A single-board computer rides on top of a drone in a two-part case; this is the upper part. Datum is the centre of the board's top face, x along its length.

The board is 86.4 × 54.6 mm, with holes for 2.2 mm self-tapping screws at x ±33, y ±22. The screws come up from the tray below, and lid and tray clamp the board between them. The tray measures 92 × 60 mm outside. Its lip rises 1.2 mm above the datum, is 1.05 mm thick and stands 1.2 mm in from the outside.

Openings:
- -x end, centred: network socket, 16 mm wide, 13.5 mm high
- +x end, centred: USB plug, 15 mm wide, reaching 7.7 mm up
- -y side at x 16: power socket, 9 mm wide, 11 mm high

The board gives off 2.5 W. A 12 mm strap pulls down on the lid's +y edge at x 31. Dry outdoor use, 20,000 a year.

The lid needs ports, bosses and a neat joint at low cost, so it is injection moulded in ABS. Walls are 2.25 mm and the top is 1.6 mm.

It stands 16.2 mm above the board, which leaves about 1 mm over the network socket. Four bosses come down onto the board round the screw holes. Their 1.7 mm pilot holes let the 2.2 mm screws cut their own thread. Two bosses stand near the strap's line and help to carry its pull.

A rebate inside the rim takes the tray's lip with 0.15 mm of play. The three ports are open notches in the rim, so the lid drops over sockets that are already in place. Their sides widen toward the rim by 3° each, because the mould's halves shut on each other there.

Seven slots, 30 × 2.4 mm, let the heat out. They end at x 11, so the strap doesn't cover them.

The part in build123d (millimetres):

```python
"""Computer lid. z = 0 is the underside of the tray; the board's top face, the brief's datum, is at z = 5.8."""

import math
from functools import cache
from build123d import *

UP = (Align.CENTER, Align.CENTER, Align.MIN)
DRAFT = 1
BOARD_T = 1.6
CASE_WALL, CASE_FLOOR, CASE_CORNER, CASE_SEAT = 2.25, 1.6, 3.5, 4.2
CASE_COVE = 0.6
PORT_LEAN, PORT_DEEP = 3, 7  # the ports widen toward the rim, since the mould's halves shut on each other along their sides
CASE_SPLIT = CASE_SEAT + BOARD_T
LIP_W, LIP_H, LIP_PLAY = 1.05, 1.4, 0.15
CASE_PILOT_D = 1.7
CASE_BOSS_D = 4.4
PC_CASE = (92, 60, 22)
PC_SCREWS = [(sx * 33, sy * 22) for sx in (1, -1) for sy in (1, -1)]
PC_JACK_X = 16
NETWORK_JACK, DC_JACK = (21, 16, 13.5), (9, 14, 11)  # RJ45 and 5.5 x 2.1
PC_PORTS = [(PC_CASE[0] / 2, 0, 90, 15.7, 8.5), (-PC_CASE[0] / 2, 0, 90, NETWORK_JACK[1] + 1, NETWORK_JACK[2] + 0.4),
            (PC_JACK_X, -PC_CASE[1] / 2, 0, DC_JACK[0] + 1, DC_JACK[2] + 0.5)]  # USB, network, 5 V
PC_VENT, PC_VENTS, PC_VENT_PITCH, PC_VENT_X = (2.4, 30), 7, 6, -8


def lean(height, angle=DRAFT):
    return height * math.tan(math.radians(angle))


def case_plan(size, inset):
    with BuildSketch() as plan:
        RectangleRounded(size[0] - 2 * inset, size[1] - 2 * inset, CASE_CORNER - inset)
    return plan.sketch


def case_ports(ports):
    """The notches in a lid's rim."""
    with BuildPart() as notches:
        for x, y, angle, wide, high in ports:
            with BuildSketch(Plane.XY.offset(CASE_SPLIT)):
                with Locations((x, y)):
                    Rectangle(wide + 2 * lean(high, PORT_LEAN), PORT_DEEP, rotation=angle)
            extrude(amount=high, taper=PORT_LEAN)
    return notches.part


def case_lid(size, screws, ports, vents=()):
    rim, notches, deep = Plane.XY.offset(CASE_SPLIT), case_ports(ports), size[2] - CASE_FLOOR - CASE_SPLIT
    outside, rebate, inside = (case_plan(size, inset) for inset in (0, CASE_WALL - LIP_W - LIP_PLAY, CASE_WALL))
    with BuildPart() as lid:
        with BuildSketch(rim):
            add(outside)
        extrude(amount=size[2] - CASE_SPLIT, taper=DRAFT)
        fillet(lid.edges().group_by(Axis.Z)[-1], 2)
        with BuildPart(mode=Mode.SUBTRACT) as hollow:
            with BuildSketch(rim):
                add(inside)
            extrude(amount=deep, taper=DRAFT)
            fillet(hollow.edges().group_by(Axis.Z)[-1], CASE_COVE)
        with BuildSketch(rim):
            add(rebate)
        extrude(amount=LIP_H, mode=Mode.SUBTRACT)
        add(notches, mode=Mode.SUBTRACT)
        with Locations(*[(x, y, CASE_SPLIT) for x, y in screws]):
            Cone(CASE_BOSS_D / 2, CASE_BOSS_D / 2 + lean(deep), deep, align=UP)
            Cone(CASE_PILOT_D / 2, CASE_PILOT_D / 2 - lean(deep, 0.6), deep, align=UP, mode=Mode.SUBTRACT)
        if vents:
            with BuildSketch(Plane.XY.offset(size[2])):
                with Locations(*vents):
                    SlotOverall(PC_VENT[1], PC_VENT[0], rotation=90)
            extrude(amount=-CASE_FLOOR, mode=Mode.SUBTRACT)
    return lid.part


@cache
def make_computer_lid():
    vents = [(PC_VENT_X + (k - PC_VENTS // 2) * PC_VENT_PITCH, 0) for k in range(PC_VENTS)]
    return case_lid(PC_CASE, PC_SCREWS, PC_PORTS, vents)


result = make_computer_lid()
```
